Pressed between two polyethylene pipe ends, this plate melts them for welding; it must reach 200 to 230 °C within 20 minutes outdoors, be even to 15 K between 129 and 315 mm radius, and bear 15.5 kN from both sides. It hangs on two 60 mm guide rods at (-296, 269) and (296, -269) from its centre and lifts off 18 degrees right of upright. Six ring elements of 8 mm tube, 130 to 315 mm in radius in 37 mm steps, give 9.2 kW and send their legs out at the top, at x ±22 to ±107; there, at y 403, a terminal housing is bolted on over 12 mm ceramic spacers with M10 at x ±200, and a 6 x 150 mm probe (G1/4, x 0, y 405), a cut-out with a 6 x 105 mm stem (M8, x 146) and an M6 earth stud (x 126) enter; 200 a year.

An even face needs heaters without air gaps, so the plate is cast round its elements. A356 flows well and conducts well, and at 200 a year a gravity die can hold the rings on three steel combs during the pour, which stay in the casting. The combs' designer is asked to make them 15 mm from foot to tube centre, as the die's face lies 2 mm outside the finished one; at 13 mm the rings would sit off the middle, with 7 mm of metal over one side and 11 mm over the other. Milling the plate takes the 2 mm off their feet, so their room in it is 13 mm deep.

At 26 mm thick there are 9 mm of metal over each tube, in which the heat spreads between rings. More would slow the warm-up: about 28 kg x 0.96 kJ/kgK x 240 K / 9.2 kW is 12 minutes from -10 °C, before losses. The disc is 675 mm across, 22.5 mm beyond the largest pipe, so the cool rim lies outside the weld.

Two cast ears lie on the rods with seats of 30.5 mm radius, shaped to lift off on that slant. A fully round disc wouldn't clear it: some 160 mm up, its left edge would meet the upper rod by 2 mm cold, and at 230 °C the rim stands another 337.5 mm x 0.0000215/K x 210 K = 1.5 mm further out. So the die gives the rim a flat 5.5 mm deep at (-321, 105), parallel to the slant; hot, that clears the rod by 2 mm, and it still leaves 17 mm beyond the largest pipe. The seats are still too tight when hot: across the slant their inner ends stand 670.2 mm apart cold and 670.2 mm x (1 + 0.0000215/K x 210 K) = 673.3 mm hot, but the rods leave 671.2 mm, so the hot plate can't settle on both. Before the die is made, the seats need a radius of 32 mm, and the flank below the lower one must move in with its seat; hot, that leaves 0.5 mm on each side. Probe and cut-out sit in gun-drilled 6.2 mm pockets, the latter ending beside the outer ring. Both faces are milled flat and coated with PTFE, so that molten pipe lets go.

CAD program (build123d, mm):

```python
"""Heating plate."""

import math
from build123d import *

REST_OFFSET = 283
CLEAR = {3: 3.4, 4: 4.5, 5: 5.5, 6: 6.6, 8: 9, 10: 11}  # clearance holes by thread
PITCH = {3: 0.5, 4: 0.7, 5: 0.8, 6: 1, 8: 1.25, 10: 1.5, 20: 2.5}
SEAT_R = 30.5
ROD_RADIUS = REST_OFFSET * math.sqrt(2)
LIFT_ANGLE = 21
DRAFT = 1.5
CAST_R = 3
EDGE_R = 5
HEATER_LEAN = -2.8
PLATE_D, PLATE_T = 675, 26
RIM_FLAT = 5.5  # depth of the flat with which the hot rim passes the upper guide rod
PLATE_STOCK, DIE_DRAFT, TOP_PAD_X, LOW_PAD_X = 2, 2, 114, 184  # the head is milled flat from here outward
NECK_W, HEAD_W, HEAD_LOW, HEAD_TOP = 362, 456, 362, 403
FOOT_OUTLINE = [(352, -262), (373, -237), (296, -130), (205, -250), (242, -285), (259, -285)]
EAR_OUTLINE = [(-345, 262), (-370, 278), (-325, 330), (-260, 330), (-170, 282), (-280, 170)]
ELEMENT_D, ELEMENT_BEND, ELEMENT_TOP = 8, 16, 430
ELEMENT_RINGS = [(130 + 37 * k, 22 + 17 * k) for k in range(6)]  # radius, and half the distance between the legs
COMB_ENDS, COMB_T, COMB_BACK, COMB_FOOT, COMB_SEAT_D, COMB_ANGLES = (112, 330), 1.52, 10, 4, 7.95, (10, 170, 270)
PROBE_L = 150
POCKET_D = 6.2
POCKET_SPARE = 2
PROBE_THREAD = 13.157
PROBE_CORE = 11.8
PROBE_PORT = 16
PROBE_CORE_L = 20
LIMITER_X = 146
LIMITER_THREAD = 15
LIMITER_STEM = 105
PLATE_EARTH_X = 126
PLATE_EARTH_HOLE = 13
SPACER_X = 200
UP = (Align.CENTER, Align.CENTER, Align.MIN)
DOWN = (Align.CENTER, Align.CENTER, Align.MAX)
SIDES = (-1, 1)
FACING_FRONT = Rot(90, 0, 0)
FACING_BACK = Rot(-90, 0, 0)


def polar(radius, angle, centre=(0, 0)):
    return (centre[0] + radius * math.cos(math.radians(angle)), centre[1] + radius * math.sin(math.radians(angle)))


def corners(sketch, *points):
    """The sketch's corner nearest to each point."""
    return [sketch.vertices().sort_by_distance((*point, 0))[0] for point in points]


def kinks(sketch):
    """The corners of the sketch that aren't rounded yet."""
    loops = [wire.order_edges() for wire in sketch.wires()]
    return corners(sketch, *[tuple(a @ 1)[:2] for loop in loops for a, b in zip(loop, [*loop[1:], loop[0]]) if (a % 1).get_angle(b % 0) > 0.5])


def rod_seats(lean):
    """Middles of the upper and the lower guide rod, for a tool that hangs at this lean."""
    return polar(ROD_RADIUS, 135 - lean), polar(ROD_RADIUS, -45 - lean)


def seat_outline(centre, start, end, outline, radius=SEAT_R):
    """A boss that lies on a guide rod: the seat runs from the angle start to end, the outline on from there."""
    with BuildSketch() as boss:
        with BuildLine():
            seat = CenterArc(centre, radius, start, end - start)
            Polyline(seat @ 1, *outline, seat @ 0)
        make_face()
    return boss.sketch


def turned(*profile):
    """A round body about z from its half section (radius, z)."""
    with BuildPart() as body:
        with BuildSketch(Plane.XZ):
            with BuildLine():
                Polyline(*profile, close=True)
            make_face()
        revolve(axis=Axis.Z)
    return body.part


def tapped(d, depth):
    """The room of a blind thread under z = 0; its drill goes three pitches deeper."""
    core, end = (d - PITCH[d]) / 2, -depth - 3 * PITCH[d]
    return turned((0, 0), (d / 2, 0), (d / 2, -depth), (core, -depth), (core, end), (0, end - 0.6 * core))


def drilled(d, depth):
    """The room of a blind hole under z = 0, with the drill's point beyond this depth."""
    return turned((0, 0), (d / 2, 0), (d / 2, -depth), (0, -depth - 0.3 * d))


def level(shape, z):
    """The shape's flat faces at this height."""
    return shape.faces().filter_by(Plane.XY).filter_by_position(Axis.Z, z - 0.01, z + 0.01)


def drafted(outline, height, radius=0, angle=DRAFT):
    """A cast block, or the room of a cast pocket: it narrows from z = 0 to this height, where its edge may be rounded."""
    with BuildPart() as block:
        extrude(outline, height, dir=(0, 0, 1))
        draft(block.faces().filter_by(Plane.XY, reverse=True), Plane.XY, math.copysign(angle, height))
        if radius:
            fillet(level(block, height).edges(), radius)
    return block.part


PROBE_PLACE = Pos(0, HEAD_TOP + PLATE_STOCK) * FACING_BACK
LIMITER_PLACE = Pos(LIMITER_X, HEAD_TOP) * FACING_BACK
PLATE_EARTH_PLACE = Pos(PLATE_EARTH_X, HEAD_TOP) * FACING_BACK
COMB_PLACES = [Rot(0, 0, angle) * FACING_FRONT for angle in COMB_ANGLES]


def element_tube(radius, leg):
    """One ring of heating tube, open at the top, with two upright legs."""
    knee = Vector(leg + ELEMENT_BEND, math.sqrt((radius + ELEMENT_BEND) ** 2 - (leg + ELEMENT_BEND) ** 2))
    meet = knee.normalized() * radius
    with BuildPart() as tube:
        with BuildLine():
            Line((leg, ELEMENT_TOP), (leg, knee.Y))
            TangentArc((leg, knee.Y), meet, tangent=(0, -1))
            ThreePointArc(meet, (radius, 0), (0, -radius))
            mirror(about=Plane.YZ)
        with BuildSketch(Plane.XZ.offset(-ELEMENT_TOP)):
            with Locations((leg, 0)):
                Circle(ELEMENT_D / 2)
        sweep()
    return tube.part


def make_element_comb():
    """Stands on edge in the die and carries the six rings in the plate's middle during the pour; its feet lie outside the pipe zone. Drawn as milled with the plate, which takes 2 mm off its feet"""
    inner, outer = COMB_ENDS
    with BuildPart() as comb:
        with BuildSketch():
            with Locations(((inner + outer) / 2, -PLATE_T / 2)):
                Rectangle(outer - inner, PLATE_T / 2, align=UP[1:])
                Rectangle(outer - inner - 2 * COMB_FOOT, PLATE_T / 2 - COMB_BACK, align=UP[1:], mode=Mode.SUBTRACT)
            with Locations(*[(radius, 0) for radius, _ in ELEMENT_RINGS]):
                Circle(COMB_SEAT_D / 2, mode=Mode.SUBTRACT)  # each ring is tied into its seat with a twist of iron wire
        extrude(amount=COMB_T / 2, both=True)
    return comb.part


def heater_casting():
    """The plate as it leaves the die, parted at z = 0, with stock on both faces and on the head."""
    upper, lower = rod_seats(HEATER_LEAN)
    with BuildSketch() as outline:
        Circle(PLATE_D / 2)
        Rectangle(NECK_W, HEAD_LOW, align=UP[1:])
        with Locations((0, (HEAD_LOW + HEAD_TOP) / 2)):
            Rectangle(HEAD_W, HEAD_TOP - HEAD_LOW + 2 * PLATE_STOCK)
        add(seat_outline(upper, -LIFT_ANGLE - HEATER_LEAN, 140, EAR_OUTLINE))
        add(seat_outline(lower, 180 - LIFT_ANGLE - HEATER_LEAN, 64, FOOT_OUTLINE))
        fillet(corners(outline, *FOOT_OUTLINE[:2], *FOOT_OUTLINE[4:], *EAR_OUTLINE[:2]), EDGE_R)
        fillet(corners(outline, *EAR_OUTLINE[2:4]), 40)
        fillet(kinks(outline), CAST_R)
    with BuildPart() as casting:
        for side in SIDES:
            add(drafted(outline.sketch, side * (PLATE_T / 2 + PLATE_STOCK), angle=DIE_DRAFT))
        # The rim's flat lies along the slant on which the plate lifts off, and has the die's draft on both sides of the parting
        across = 180 - LIFT_ANGLE - HEATER_LEAN
        with Locations(*[Pos(*polar(PLATE_D / 2 - RIM_FLAT, across)) * Rot(0, 0, across) * Rot(0, side * DIE_DRAFT, 0) for side in SIDES]):
            Box(4 * RIM_FLAT, PLATE_D / 4, 2 * PLATE_T, align=(Align.MIN, Align.CENTER, Align.CENTER), mode=Mode.SUBTRACT)
    return casting.part


def head_pads():
    """The cutter's room over and under both ends of the head"""
    with BuildSketch() as pads:
        for x, y, side in ((TOP_PAD_X, HEAD_TOP, Align.MIN), (LOW_PAD_X, HEAD_LOW, Align.MAX)):
            with Locations((x, y)):
                RectangleRounded(HEAD_W / 2 + 2 * EDGE_R - x, 3 * EDGE_R, EDGE_R, align=(Align.MIN, side))
        mirror(about=Plane.YZ)
    return pads.sketch


pads = head_pads()
with BuildPart() as plate:
    add(heater_casting())
    split(bisect_by=Plane.XY.offset(PLATE_T / 2), keep=Keep.BOTTOM)
    split(bisect_by=Plane.XY.offset(-PLATE_T / 2))
    extrude(pads, PLATE_T, both=True, mode=Mode.SUBTRACT)
    for radius, leg in ELEMENT_RINGS:
        add(element_tube(radius, leg), mode=Mode.SUBTRACT)  # the elements are cast in
    with Locations(*COMB_PLACES):
        add(make_element_comb(), mode=Mode.SUBTRACT)
    with Locations(PROBE_PLACE):
        add(drilled(POCKET_D, PROBE_L + POCKET_SPARE), mode=Mode.SUBTRACT)
        add(drilled(PROBE_CORE, PROBE_CORE_L), mode=Mode.SUBTRACT)
        Cylinder(PROBE_THREAD / 2, 2 * PROBE_PORT, mode=Mode.SUBTRACT)  # G1/4 port
    with Locations(LIMITER_PLACE):
        add(drilled(POCKET_D, LIMITER_STEM + POCKET_SPARE), mode=Mode.SUBTRACT)
        add(tapped(8, LIMITER_THREAD), mode=Mode.SUBTRACT)
    with Locations(PLATE_EARTH_PLACE):
        add(tapped(6, PLATE_EARTH_HOLE), mode=Mode.SUBTRACT)
    with Locations(*[Pos(side * SPACER_X, HEAD_TOP) * FACING_BACK for side in SIDES]):
        Cylinder(CLEAR[10] / 2, HEAD_TOP - HEAD_LOW, align=DOWN, mode=Mode.SUBTRACT)

result = plate.part
```
